- Foot of a 1.4 t robot arm, which turns on top of it; 60 a year, in oil mist.
- Datum: centre of the underside, z up.
- Floor plate below: eight M24 screws on a 780 mm circle (±22.5°, 83°, 97° and opposite), 20 mm pins at x ±390. Its anchors leave 920 mm free.
- Reducer on top at z 320: carrier 350 across, twelve M16 from below on a 290 circle; central cable tube 100 across.
- A loose stop ring, bore 366.5, thickness 25.4, turns at z 302.
- Two M12 crush buffers push tangentially with 75 kN at radius 285, z 315. Their domes lie 38.2° either side of +y, their feet 95 mm further round.
- Shroud: inside diameter 684, standing at z 105, three M6 at z 120.
- Cables enter at y −270; reducer oil drains outward; forklift tines enter 392 apart.
- An M8 earth bolt stands at x 110, y −235, z 238. To set the arm's zero, an 8 mm pin drops through the arm into a hole at x 275, y 124, z 341.
- Loads: 13.5 kN m tilting, 11.5 kN m turning.

The load comes in on a 290 mm circle and leaves on one of 780, so the natural shape is a cone. I cast it in iron, in sand: at 60 a year one pattern gives cone, foot, buffer horns and tine pockets together, where a weldment would need each fitted by hand.

The cone's wall is about 30 mm and the deck under the reducer 33, which leaves 30 under the spot-faced M16 heads. A recess 5 mm deep centres the carrier. The neck outside it is milled to 366, so the stop ring runs with 0.5 mm of play.

Each buffer stands against a horn that rises from the cone. With 75 kN pushing near its top, the root is the place to worry about, so it has a 20 mm radius. A pocket cored from below keeps the root from becoming a lump that would shrink hollow. Both tine pockets run right through the foot, so a forklift can come from either side.

The model, in CadQuery:

```python
"""Base frame."""

import math
import cadquery as cq


def polar(r, angle, about=(0, 0)):
    return about[0] + r * math.cos(math.radians(angle)), about[1] + r * math.sin(math.radians(angle))


def circle_of(count, circle):
    return [polar(circle / 2, (k + 0.5) * 360 / count) for k in range(count)]


O = (0, 0)
STOCK = 3  # on cast faces that are machined
DRAFT = 1.5
MOUTH_LEAD, MOUTH_ANGLE = 1.2, 30  # lets spigots and their O-rings into their seats
MILLED = 0.12  # goes on the wide seats that an end mill cuts for the spigots of reducers
PITCH = {6: 1, 8: 1.25, 12: 1.75}
CLEAR = {16: 17.5, 24: 25}
LIMITS = dict(A1=(-185, 185))
OVERRUN = 1  # degrees from the controller's limits to the buffers
MASTER_PIN = 8
JIG_POINT = 118  # point angle of the twist drills in the jigs
CARRIER_D = 350
HUB = circle_of(12, 290)
FOOT_D, FOOT_T, LEDGE, COLLAR_D, BASE_TOP = 840, 28, 105, 684, 320
BASE_OUTSIDE = ((FOOT_D, -STOCK), (FOOT_D - 2, FOOT_T), (724, FOOT_T + 1), (714, FOOT_T + 6), (704, LEDGE), (COLLAR_D, LEDGE), (COLLAR_D - 1.2, 135), (384, 290), (382, BASE_TOP + 8))
BASE_INSIDE = ((694, -STOCK), (690, 40), (650, 85), (604, 128), (356, 262), (354, 287))
FORK_BLOCK = (92, 300, 866, 800, 100)  # from x, to x, diameter at the foot and at its top, height
FORK_SLOT = (196, 50, 172, 54)  # middle x and z, width, height
FOOT_CIRCLE = 780
FOOT_BOLTS = [polar(FOOT_CIRCLE / 2, a + b) for a in (0, 180) for b in (-22.5, 22.5, 83, 97)]
FOOT_PINS = [(s * FOOT_CIRCLE / 2, 0) for s in (1, -1)]
FOOT_CLAMPS = [polar(FOOT_CIRCLE / 2, a + b) for a in (0, 180) for b in (-11, 11)]
HORN_TOP = 341  # of the horns that carry the buffers
BASE_PORT, BASE_PORT_Z = (0, -270), 250  # the harness enters here
BASE_EARTH, BASE_EARTH_Z = (110, -235), 238
BASE_DRAIN = (0, 66)  # the oil of A1 runs out under the reducer, and through a hose to a capped union in the foot's wall; the filler lets the air in
STOP_1_R = 285
DOG_D = 50
NOSE_SIDE = 60
NECK_D = 366
RING_Z = 302
RING_T = 25.4
TAB_ANGLE = 13
RING_TRAVEL = LIMITS["A1"][1] + OVERRUN - 180 + math.degrees(math.asin((DOG_D + NOSE_SIDE) / 2 / STOP_1_R))  # each way
BUFFER_HEIGHT, BUFFER_THREAD, BUFFER_STUD, CRUSH_DOME = 135, 12, 18, 40
HORN_ANGLE = RING_TRAVEL + TAB_ANGLE + math.degrees(math.asin(CRUSH_DOME / STOP_1_R))  # to the centre of the dome, so that the buffer is struck squarely at half its stroke
HORN_ROOT, HORN_FILLET, MASTER_1 = 130, 20, (275, 124)
HORN_FACE = (BUFFER_HEIGHT - CRUSH_DOME) / math.cos(math.radians(DRAFT)) - (RING_Z + RING_T / 2 - HORN_ROOT) * math.tan(math.radians(DRAFT))
HORN = [(253, HORN_FACE, 10), (317, HORN_FACE, 10), (302, 153, 60), (264, 211, 12), (214, 180, 12)]
HORN_POCKET, HORN_POCKET_AT = ((60, 80), (26, 215)), (260, 140)  # cores out each horn's root from below


def turned(profile):
    """The solid within a profile of (diameter, z), from its foot up."""
    points = [(d / 2, z) for d, z in profile] + [(0, profile[-1][1]), (0, profile[0][1])]
    return cq.Workplane("XZ").polyline(points).close().revolve(360, (0, 0, 0), (0, 1, 0))


def boss(root, tip, d, at):
    """A round boss or pocket with draft, d across at its tip."""
    height = tip - root
    return cq.Workplane(obj=cq.Solid.makeCone(d / 2 + height * math.tan(math.radians(DRAFT)), d / 2, height, cq.Vector(*at, root), cq.Vector(0, 0, 1)))


def bored(start, end, d, points=(O,)):
    """Straight round cuts along z."""
    return cq.Workplane("XY", origin=(0, 0, start)).pushPoints(points).circle(d / 2).extrude(end - start)


def drilled(d, depth, drill, drill_depth, point=140):
    """A hole down from the origin, with the end of its drill below."""
    tip = drill / 2 * math.tan(math.radians(90 - point / 2))
    half = [(0, -drill_depth - tip)]
    half += [(drill / 2, -z) for z in sorted({depth, drill_depth}, reverse=True)]
    half += [(d / 2, -depth), (d / 2, 0.01), (0, 0.01)]
    return cq.Workplane("XZ").polyline(half).close().revolve(360, (0, 0, 0), (0, 1, 0)).val()


def tapped(d, depth):
    """Threads are plain, at their major diameter."""
    return drilled(d, depth, round(d - PITCH[d] + 0.01, 1), depth + 2 * PITCH[d])


def horn(side):
    corners = [(u, side * v, r) for u, v, r in HORN[::side]]
    points = [(u, v) for u, v, r in corners]
    profile = cq.Sketch().polygon([*points, points[0]])
    for u, v, r in corners:
        profile = profile.reset().vertices(cq.selectors.NearestToPointSelector((u, v, 0))).fillet(r)
    return (
        cq.Workplane("XY", origin=(0, 0, HORN_ROOT))
        .placeSketch(profile.reset())
        .extrude(HORN_TOP - HORN_ROOT, taper=DRAFT)
        .rotate((0, 0, 0), (0, 0, 1), 90 + side * HORN_ANGLE)
    )


def base_skin():
    x0, x1, low_d, top_d, height = FORK_BLOCK
    blocks = (
        cq.Workplane("XZ", origin=(0, low_d, 0))
        .polyline([(x0 - 4, -STOCK), (x1 + 8, -STOCK), (x1, height), (x0, height)])
        .close()
        .extrude(2 * low_d)
        .edges("|Y and >Z")
        .fillet(12)
        .mirror("YZ", union=True)
        .intersect(turned(((low_d, -STOCK), (top_d, height + 1))))
    )
    skin = turned(BASE_OUTSIDE).union(blocks)
    for side in (1, -1):
        # the seam where the horn rises out of the cone
        seam = cq.selectors.BoxSelector((0, 10, 136), (-side * 400, 400, 250), boundingbox=True)
        skin = skin.union(horn(side)).edges(seam).fillet(HORN_FILLET)
    return skin.union(boss(140, BASE_PORT_Z + STOCK, 80, BASE_PORT)).union(boss(190, BASE_EARTH_Z + STOCK, 28, BASE_EARTH))


def base_room():
    x, z, width, height = FORK_SLOT
    slots = (
        cq.Workplane("XY", origin=(0, 0, z))
        .pushPoints([(x, 0), (-x, 0)])
        .box(width, FOOT_D + 20, height)
        .edges("|Y")
        .fillet(18)
    )
    room = (
        turned(BASE_INSIDE)
        .union(bored(280, BASE_TOP + 8, 90))
        .union(boss(120, BASE_PORT_Z - 14, 58, BASE_PORT))
        .union(slots)
    )
    for side in (1, -1):
        pocket = turned(HORN_POCKET).translate((HORN_POCKET_AT[0], side * HORN_POCKET_AT[1], 0))
        room = room.union(pocket.rotate((0, 0, 0), (0, 0, 1), 90 + side * HORN_ANGLE))
    return room


part = base_skin().cut(base_room())
part = part.cut(cq.Workplane("XY").rect(1000, 1000).extrude(-20))
part = part.cut(cq.Workplane("XY", origin=(0, 0, RING_Z)).circle(NECK_D / 2 + 15).circle(NECK_D / 2).extrude(BASE_TOP + 8 - RING_Z))

# foot
part = (
    part.cut(bored(-STOCK, FOOT_T + 1.01, CLEAR[24], FOOT_BOLTS))
    .cut(bored(FOOT_T - 2, FOOT_T + 1.01, 46, FOOT_BOLTS))
    .cut(bored(-STOCK, FOOT_T + 1.01, 20, FOOT_PINS))
    .cut(bored(-STOCK, FOOT_T + 1.01, 8, FOOT_CLAMPS))
)

# seats of the reducer and its tube
seat_d = CARRIER_D + MILLED
slope = math.tan(math.radians(MOUTH_ANGLE))
mouth = cq.Solid.makeCone(
    seat_d / 2 - slope, seat_d / 2 + (MOUTH_LEAD + 0.2) * slope, MOUTH_LEAD + 1.2,
    cq.Vector(0, 0, BASE_TOP + 5 - MOUTH_LEAD - 1), cq.Vector(0, 0, 1),
)
part = (
    part.cut(bored(BASE_TOP + 5, HORN_TOP + 0.01, 390))
    .cut(bored(BASE_TOP, BASE_TOP + 8.01, seat_d))
    .cut(cq.Workplane(obj=mouth))
    .cut(bored(BASE_TOP - 20, BASE_TOP + 0.01, 100))
    .cut(bored(287, BASE_TOP + 0.01, CLEAR[16], HUB))
    .cut(bored(286.99, 290, 28, HUB))
    .cut(bored(286.99, 328, 8, circle_of(6, 220)))
)

# harness port and earth
part = (
    part.cut(bored(BASE_PORT_Z, BASE_PORT_Z + STOCK + 0.01, 84, [BASE_PORT]))
    .cut(bored(BASE_PORT_Z - 16, BASE_PORT_Z + 0.01, 48, [BASE_PORT]))
    .cut(bored(BASE_EARTH_Z, BASE_EARTH_Z + STOCK + 0.01, 32, [BASE_EARTH]))
    .cut(cq.Workplane(obj=tapped(8, 20).moved(cq.Location((*BASE_EARTH, BASE_EARTH_Z)))))
)

# drain and its outlet
outlet = cq.Plane(origin=(0, 354.5, 70), xDir=(1, 0, 0), normal=(0, math.cos(math.radians(4)), math.sin(math.radians(4))))
part = (
    part.cut(bored(286.99, 290, 30, [BASE_DRAIN]))
    .cut(bored(289.99, 320, 16, [BASE_DRAIN]))
    .cut(cq.Workplane(outlet).workplane(offset=0.01).circle(8).extrude(-26.01))
)

# shroud screws
for x, y in ((1, 0), (-1, 0), (0, 1)):
    face = cq.Plane(origin=(x * COLLAR_D / 2, y * COLLAR_D / 2, 120), xDir=(0, 0, 1), normal=(x, y, 0))
    part = part.cut(cq.Workplane(obj=tapped(6, 14).moved(cq.Location(face))))

# buffer studs and master pin
for side in (-1, 1):
    seat = (
        cq.Location((0, 0, 0), (0, 0, 1), 90 + side * HORN_ANGLE)
        * cq.Location((STOP_1_R, 0, RING_Z + RING_T / 2))
        * cq.Location((0, 0, 0), (1, 0, 0), side * (90 - DRAFT))
        * cq.Location((0, 0, CRUSH_DOME - BUFFER_HEIGHT))
    )
    part = part.cut(cq.Workplane(obj=tapped(BUFFER_THREAD, BUFFER_STUD + 2).moved(seat)))
master = drilled(MASTER_PIN, 12, MASTER_PIN - 0.2, 12, JIG_POINT)
part = part.cut(cq.Workplane(obj=master.moved(cq.Location((*MASTER_1, HORN_TOP)))))

result = part
```
